Please design the short link between clevis and crank in a toggle clamp. Its two 8 mm pins are 22.5 mm apart; that distance sets where the clamp locks. Each eye takes a PTFE-lined bush, 8 × 10 × 7 mm, pressed in.

At the clevis end the link runs between two hardened rollers whose faces are 7.9 mm apart. At the other it runs between crank ears 8.5 mm apart. A stop plate comes within 9 mm of the clevis pin's centre when the clamp is closed. In that position the link stands square to the clevis' travel, and a setter may push a 6 mm steel pin through the stop plate against the side of the link's clevis eye to free it.

Clamping compresses the link with 2.6 kN while it turns, and holding with 8.5 kN at rest. It swings about 90° each stroke, in grease. Plan for 1,500 a year.

The rollers rub on the link's faces and a steel pin may strike its edge, so the surface must be hard and the core tough: 16MnCr5, case-hardened to 60 HRC. The flat shape is laser-cut from plate ground to 8 mm. Hardening warps the faces and moves the holes, so afterwards both faces are ground to 7.8 mm and both eyes to size, their centres 22.5 mm apart.

The link is 7.8 mm thick, which leaves 0.1 mm between the rollers and supports the 7 mm bushes over their whole length. It is 15 mm wide with round ends, so the side of the clevis eye lies 7.5 mm from the pin's centre and 1.5 mm short of the stop plate.

Each eye keeps 2.5 mm round its 10 mm hole. The load is compression, so it passes through the solid middle: 8,450 / (15 × 7.8) = 72 MPa. Behind each bush it is 8,450 / (10 × 7) = 121 MPa. A 0.3 mm chamfer on one face leads the bushes in.

CAD program (build123d, mm):

```python
"""Toggle link. From the clevis pin, along y, to the crank pin; each eye takes a lined bush"""

from build123d import *

PIVOT_Z = 22.5
LINK_L = PIVOT_Z  # the crank shaft's height over the clevis pin's path, to which the link stands square at dead centre
LEAD_IN = 0.3
LINK_W = 15
LINK_T = 7.8
LINK_HOLE = 10
SUBTRACT = Mode.SUBTRACT

with BuildPart() as link:
    with BuildSketch(Plane.YZ):
        with Locations((LINK_L / 2, 0)):
            SlotCenterToCenter(LINK_L, LINK_W)
        with Locations((0, 0), (LINK_L, 0)):
            Circle(LINK_HOLE / 2, mode=SUBTRACT)
    extrude(amount=LINK_T / 2, both=True)
    chamfer(link.faces().sort_by(Axis.X)[-1].inner_wires().edges(), LEAD_IN)

result = link.part
```
